- In a generator set's canopy a 2 mm steel bulkhead keeps hot air from returning to the engine. The exhaust pipe crosses it in a notch that is open at the top, so that the pipe can be lowered in. This part shuts the notch above the pipe.
- Datum: the pipe's axis.
- The notch is 200 mm wide. Its round floor is centred 1 mm above the axis.
- An insulated guide, 198 mm across, sits on the pipe and rests on that floor. It slides about 8 mm as the pipe heats: 930 mm × 17.5e-6 × 500 K.
- M5 threads in the bulkhead: 120 mm to each side, 70 mm above the axis.
- The roof's underside is 148 mm above the axis; the roof goes on afterwards.
- One per set, 120 a year.

The pipe has to go in from above and still end up enclosed, so the upper half of its opening is a separate piece. It only covers a hole, and a flat 2 mm DC01 plate, laser-cut and powder-coated, is enough.

The plate is 270 x 145 mm, with a half-round of 100 mm radius in its lower edge. That arc has the same centre as the notch's floor, so together they make a 200 mm circle. The 198 mm guide lies on the floor with 2 mm free above it. It can slide as the pipe grows, and little air gets past.

Beside the notch the plate laps the bulkhead by 35 mm, which gives room for the two 6 mm screw holes. Its top ends 2 mm under the roof sheet, so the roof does not land on it.

The part in build123d (millimetres):

```python
"""Notch plate.

The origin lies in the middle of the bulkhead's thickness, not on the pipe:
the pipe's axis runs along x at y = -320, z = 780, and z points up.
"""

import math
from build123d import *

ROOF_Z = 2250
SIDES = NEAR, FAR = -1, 1  # toward -y and +y
T, BEND = 2, 4  # sheet; the plate's corner radius, and how far its top lies below ROOF_Z
CRANK_Z = 900
FAN_WHEEL = (0, 420, 110)
TURBO_Y = -320
FAN_Z = CRANK_Z + FAN_WHEEL[1]
RUN_Z = 2100
GUIDE_D = 198
GUIDE_PLAY = 2
NOTCH_D, NOTCH_Z = GUIDE_D + GUIDE_PLAY, RUN_Z + GUIDE_PLAY / 2  # the guide lies on the notch's floor
NOTCH_SCREWS = [(TURBO_Y + s * 120, RUN_Z - FAN_Z + 70) for s in SIDES]
CUT = Mode.SUBTRACT
WAY = {"x": Vector(1, 0, 0), "y": Vector(0, 1, 0), "z": Vector(0, 0, 1)}
X, Y, Z = WAY.values()


def rounded(points, radii, closed):
    """The lines and arcs through corners with these radii."""
    corners = []
    for k, (p, r) in enumerate(zip(points, radii)):
        if r:
            a, b = (points[k - 1] - p).normalized(), (points[(k + 1) % len(points)] - p).normalized()
            half = math.radians(a.get_angle(b)) / 2
            corners.append([p + a * (r / math.tan(half)), p + (a + b).normalized() * (r / math.sin(half) - r), p + b * (r / math.tan(half))])
        else:
            corners.append([p])
    edges = []
    for corner, following in zip(corners, corners[1:] + corners[:closed]):
        if len(corner) == 3:
            edges.append(Edge.make_three_point_arc(*corner))
        if (following[0] - corner[-1]).length > 1e-6:
            edges.append(Edge.make_line(corner[-1], following[0]))
    return Wire(edges)


def outline(corners):
    """A sketch inside corners (u, v) or (u, v, radius)."""
    return Face(rounded([Vector(c[:2]) for c in corners], [c[2] if len(c) > 2 else 0 for c in corners], True))


def rect(u0, u1, v0, v1, r=0):
    return outline([(u0, v0, r), (u1, v0, r), (u1, v1, r), (u0, v1, r)])


def disc(d, at=(0, 0), bore=0):
    return Pos(*at) * Face(Wire.make_circle(d / 2), [Wire.make_circle(bore / 2)] if bore else [])


def prism(sketch, axis, start, end, mode=Mode.ADD, at=Location()):
    """Extrudes a sketch, or several, along an axis. Their u, v are y, z along x; x, z along y; x, y along z."""
    plane = {"x": Plane.YZ.offset(start), "y": Plane.XZ.offset(-start), "z": Plane.XY.offset(start)}[axis]
    faces = [at * plane.location * face for face in (sketch if isinstance(sketch, list) else [sketch])]
    extrude(faces, end - start, dir=way_of(at, WAY[axis]), mode=mode)


def holes(d, places, axis, start, end, at=Location()):
    prism([disc(d, place) for place in places], axis, start, end, CUT, at)


def way_of(place, way=Z):
    return (place * Pos(way)).position - place.position


pipe = (TURBO_Y, NOTCH_Z - FAN_Z)
with BuildPart() as plate:
    prism(Pos(*pipe) * rect(-135, 135, 0, ROOF_Z - NOTCH_Z - BEND, BEND), "x", T / 2, 1.5 * T)
    holes(NOTCH_D, [pipe], "x", 0, 2 * T)
    holes(6, NOTCH_SCREWS, "x", 0, 2 * T)

result = plate.part
```
